We need something for a truck's fork to enter when it lifts a 655 kg robot; one goes on each side of the base, so 300 a year. The fork is 150 wide and 60 thick, with a hole on its centreline for a 12 mm safety pin.

Take the base's flat side face as y = 0, the middle of the part's length as x = 0, and a level 82 above the floor as z = 0. A bay for the foot, 204 long, opens in the middle of that face, so the part leans only on the two cheeks beside it: from about x = 102 to 136 on either side, and up to about z = 30. A steel foot, 170 long, 50 wide and 20 thick, meets it along y = 0, with its underside at z = −45; the foot is bolted to the base. The floor is at z = −82. Nothing may stand out beyond y = 270.

In a jolt the weight doubles: 6.4 kN upward on each fork. Expect scraped paint and careless drivers.

A closed box guides the fork on all sides, and rectangular tube comes that way from the mill. The part is 300 mm of 180 x 100 x 6 section, which is stocked, so I can saw it to length. A height of 90 would also let the fork in, but 180 x 90 x 6 isn't a stock size, and 90 m a year is too little to have it rolled. The underside is at z = −45, and the top at z = 55.

Inside, the section measures 168 x 88, which leaves 18 mm in width and 28 mm in height for a driver who comes in slightly off line.

The lifting force acts on the upper wall, about 90 mm out from the base, so the walls bend. The closed section shares that bending between its four sides. I estimate 170 MPa in the jolt, about half the yield of S355; a lifting test must confirm it. S355 also welds readily to the foot.

The underside lies level with the foot's, 37 mm above the floor. The outer corners have a radius of 9, which leaves a groove for the lower weld. One 14 mm hole goes down through both wide walls at the centre, with 2 mm of play for the safety pin.

The model, in CadQuery:

```python
"""Fork pocket."""

import cadquery as cq

FORK_L = 300
FORK_W = 180
FORK_H = 100  # 180 x 100 x 6 is a stock section
FORK_UNDER = -45  # level with the underside of the foot
FORK_WALL = 6
FORK_R = 9
FORK_HOLE = 14


def make_fork_pocket():
    """Its wall at y = 0 leans on the base."""
    bore = (
        cq.Workplane("XY")
        .box(FORK_L, FORK_W - 2 * FORK_WALL, FORK_H - 2 * FORK_WALL)
        .edges("|X")
        .fillet(FORK_R - FORK_WALL)
    )
    return (
        cq.Workplane("XY")
        .box(FORK_L, FORK_W, FORK_H)
        .edges("|X")
        .fillet(FORK_R)
        .cut(bore)
        .faces(">Z")
        .workplane(centerOption="CenterOfBoundBox")
        .hole(FORK_HOLE)
        .translate((0, FORK_W / 2, FORK_UNDER + FORK_H / 2))
    )


result = make_fork_pocket()
```
